- Idler between the pinion and the final gear of a crawler's track drive.
- Datum: the pinion's axis.
- Pinion: 17 teeth. Final gear: 26 teeth, its axis 53.125 mm away. Both are module 1.25, 20 degrees, 10 mm wide.
- This gear turns on a fixed 10 mm steel pin, bought ground to m6, on the line between them, 23.75 mm from the datum.
- Torque at the final gear: 15.1 N m in service, 17 N m peak, in both directions.
- Speed: about 29 rpm.
- Greased, in a closed housing that some dust may enter.
- No regular regreasing.
- 120 a year.

The distance to the pinion fixes the teeth: 2 x 23.75 / 1.25 - 17 = 21. The same count also meets the final gear.

At peak, a tooth carries 17,000 / 16.25 = 1,050 N. Over 10 mm of width this is about 255 MPa at the root, and an idler's teeth bend both ways in each turn. That calls for a hardened case on a tough core, so the gear is hobbed from 16MnCr5 and case-hardened. Each tooth is 0.1 mm thinner than nominal, for backlash.

Both neighbours push the idler the same way, so its pin carries twice the tooth force, 2.1 kN. The bore is 12 mm for a pressed-in composite bush, 10 mm inside, which runs without regreasing. Its pressure is 2,100 / (10 x 10) = 21 MPa, acceptable at 29 rpm.

The bush can't run on the pin as bought. At m6 the pin measures 10.006 to 10.015 mm, while the bush, pressed into a 12 H7 bore, can close to 9.99 mm, so some gears would bind, with up to 0.025 mm of interference. The pin's designer is therefore asked to have all of the pin but its fixed end ground to f7, 9.972 to 9.987 mm, before assembly. Even the tightest bush then has 0.003 mm of play, and the fixed end stays at m6.

About 5.5 mm of steel remain between bore and tooth roots, so the gear needs no hub and stays a plain disc.

The part in CadQuery (millimetres):

```python
"""Middle gear. The origin is on its own axis, 23.75 mm from the pinion's; z runs along the axis."""

from math import acos, cos, degrees, pi, radians, sin, tan
import cadquery as cq

LEAD = 0.5  # lead-in of the bush's bore
MODULE = 1.25
MIDDLE_TEETH = 21
GEAR_W = 10
BACKLASH = 0.1
GEAR_BUSH_D = 12


def polar(r, angle):
    return r * cos(radians(angle)), r * sin(radians(angle))


def gear_outline(module, teeth):
    """Involute teeth of 20 degrees, the first on +x."""
    pitch_r = module * teeth / 2
    base, tip, root = pitch_r * cos(radians(20)), pitch_r + module, pitch_r - 1.25 * module
    involute = lambda a: tan(a) - a
    half = lambda r: degrees((pi * module / 2 - BACKLASH) / (2 * pitch_r) + involute(radians(20)) - involute(acos(min(base / r, 1))))
    spot = lambda r, tooth, side: polar(r, 360 * tooth / teeth + side * half(r))
    foot = max(base, root)
    outline = cq.Workplane("XY").moveTo(*spot(root, 0, -1))
    for k in range(teeth):
        if root < base:
            outline = outline.lineTo(*spot(foot, k, -1))
        outline = (
            outline.threePointArc(spot(pitch_r, k, -1), spot(tip, k, -1))
            .lineTo(*spot(tip, k, 1))
            .threePointArc(spot(pitch_r, k, 1), spot(foot, k, 1))
        )
        if root < base:
            outline = outline.lineTo(*spot(root, k, 1))
        if k < teeth - 1:
            outline = outline.lineTo(*spot(root, k + 1, -1))
    return outline.close()


result = (
    gear_outline(MODULE, MIDDLE_TEETH)
    .extrude(GEAR_W)
    .faces(">Z")
    .workplane(origin=(0, 0, 0))
    .hole(GEAR_BUSH_D)
    .edges(cq.selectors.NearestToPointSelector((0, 0, 0)))
    .chamfer(LEAD)
)
```
